- Job: stop stones and twigs that leave a mower's cutting deck from reaching the control box and leads behind it.
- Mounts on a cross tube of the frame, 50 mm square, its middle 330 mm above the ground. The tube's rear face is the datum.
- The deck swings back as it is lowered. When its rear edge reaches the datum, its top is 136 mm above the ground, and it sinks further from there. It must pass underneath.
- On each side a gear motor is taken out by drawing it inward, until it is 227 mm from the machine's middle.
- Stones have already met a rubber flap and chains across an outlet 536 mm wide.
- Rain and mud. One per machine, 300 a year.

A flat plate hung behind the tube does the job, so I laser-cut it from 3 mm S235 and fold it once. It overlaps the tube's rear face by 25 mm for welding and is coated with the frame.

It hangs to 168 mm above the ground, which leaves 32 mm over the deck as that swings underneath. The bottom edge would be the first to buckle under a stone, so it is folded rearward into a lip that reaches 19 mm from the tube.

The width is 440 mm. A gear motor on its way out then passes with 7 mm to spare, and the guard never has to come off. The price is that the outer 48 mm of the outlet on each side has only the flap and chains in front of it.

The part in FreeCAD (millimetres):

```python
"""Stone guard. Closes the frame behind the deck, and keeps twigs and stones off the box and its leads."""

import FreeCAD as App
import Part
from FreeCAD import Vector
import math

DECK_T = 3
GUARD_HALF, GUARD_H = 220, 160  # stone guard; a gear motor draws out beside it
TRAY_LIP = 19


def point(y, z):
    """A point of the section, at the guard's low x end."""
    return Vector(-GUARD_HALF, y, z)


t = DECK_T
r = t  # inside radius of the bend
bottom = -GUARD_H - t / 2
cy, cz = t + r, bottom + t + r  # centre of the bend
d = math.sqrt(0.5)

outer = Part.Arc(point(0, cz), point(cy - (r + t) * d, cz - (r + t) * d), point(cy, bottom))
inner = Part.Arc(point(cy, bottom + t), point(cy - r * d, cz - r * d), point(t, cz))

section = Part.Wire([
    Part.LineSegment(point(0, 0), point(0, cz)).toShape(),
    outer.toShape(),
    Part.LineSegment(point(cy, bottom), point(TRAY_LIP, bottom)).toShape(),
    Part.LineSegment(point(TRAY_LIP, bottom), point(TRAY_LIP, bottom + t)).toShape(),
    Part.LineSegment(point(TRAY_LIP, bottom + t), point(cy, bottom + t)).toShape(),
    inner.toShape(),
    Part.LineSegment(point(t, cz), point(t, 0)).toShape(),
    Part.LineSegment(point(t, 0), point(0, 0)).toShape(),
])
guard = Part.Face(section).extrude(Vector(2 * GUARD_HALF, 0, 0))

result = guard
Part.show(result)
```
